Each wheel of a small contest robot hangs directly on its gearmotor. This part holds the gearmotor to the robot's base plate. Four are needed, for one robot.

- Base: 5 mm acrylic, with M3 clearance holes 13 mm in from its edge and 17 mm to either side of the wheel's axis.
- Gearmotor: 37 mm round face, 3 mm inside the base's edge, shaft pointing out. The shaft is 21 mm above the base and 5 mm below the gearhead's centre.
- Face: three M3 threads, 5 mm deep, on a 31 mm circle about the gearhead's centre, one level with that centre, on its right as seen from the wheel. A 12 mm boss surrounds the shaft.
- A 15 mm rotating axle begins 6.5 mm outside the gearhead's face.
- Wheel load: 33 N upward over a bump, 49.5 mm outside the base's edge.
- Stall torque: 2.5 N m about the shaft.
- Indoor use.

The part joins an upright face to a flat base, so stock aluminium angle, 50 × 25 × 3 mm, already has the shape. A 50 mm length is sawn off and drilled, with no bending and no tooling.

The 50 mm leg covers the gearhead, whose top is 44.5 mm above the base. It has a 12.3 mm hole for the boss and three 3.4 mm holes for the face screws. At 3 mm thick, plus a screw head of about 2.4 mm, it stays inside the 6.5 mm before the axle.

The foot points inward under the gearhead. Its two holes, 34 mm apart, put the nuts to either side of the gearhead's lowest line, where there is height for a spanner. They take the stall torque as 2500 / 34 = 74 N each.

The foot is weakest across these holes. The bump gives 33 N × 62.5 mm = 2060 N mm there, and on a section 43.2 mm wide and 3 mm thick that is 32 MPa, low for the angle's 6063-T6, which yields at 170 MPa or more.

CAD program (build123d, mm):

```python
"""Motor bracket."""

import math
from build123d import *

M3_HOLE = 3.4
BASE_TOP = -21
BRACKET_H, BRACKET_FOOT, BRACKET_L, BRACKET_T = 50, 25, 50, 3
FOOT_HOLE_X, FOOT_HOLE_Y = 13, 17
SHAFT_OFFSET = 5
FACE_RING = 31
BOSS_D = 12
FACE_HOLES = [(FACE_RING / 2 * math.cos(a), SHAFT_OFFSET + FACE_RING / 2 * math.sin(a)) for a in map(math.radians, (0, 120, 240))]
UP = (Align.CENTER, Align.CENTER, Align.MIN)
CUT = Mode.SUBTRACT

with BuildPart() as bracket:
    with BuildSketch(Plane.XZ):
        Rectangle(BRACKET_FOOT, BRACKET_T, align=Align.MIN)
        Rectangle(BRACKET_T, BRACKET_H, align=Align.MIN)
    extrude(amount=BRACKET_L / 2, both=True)
    with BuildSketch(Plane.YZ):
        with Locations((0, -BASE_TOP)):
            Circle((BOSS_D + 0.3) / 2)
        with Locations(*[(-u, v - BASE_TOP) for u, v in FACE_HOLES]):
            Circle(M3_HOLE / 2)
    extrude(amount=BRACKET_T, mode=CUT)
    with Locations(*[(FOOT_HOLE_X, s * FOOT_HOLE_Y) for s in (-1, 1)]):
        Cylinder(M3_HOLE / 2, BRACKET_T, align=UP, mode=CUT)

result = bracket.part
```
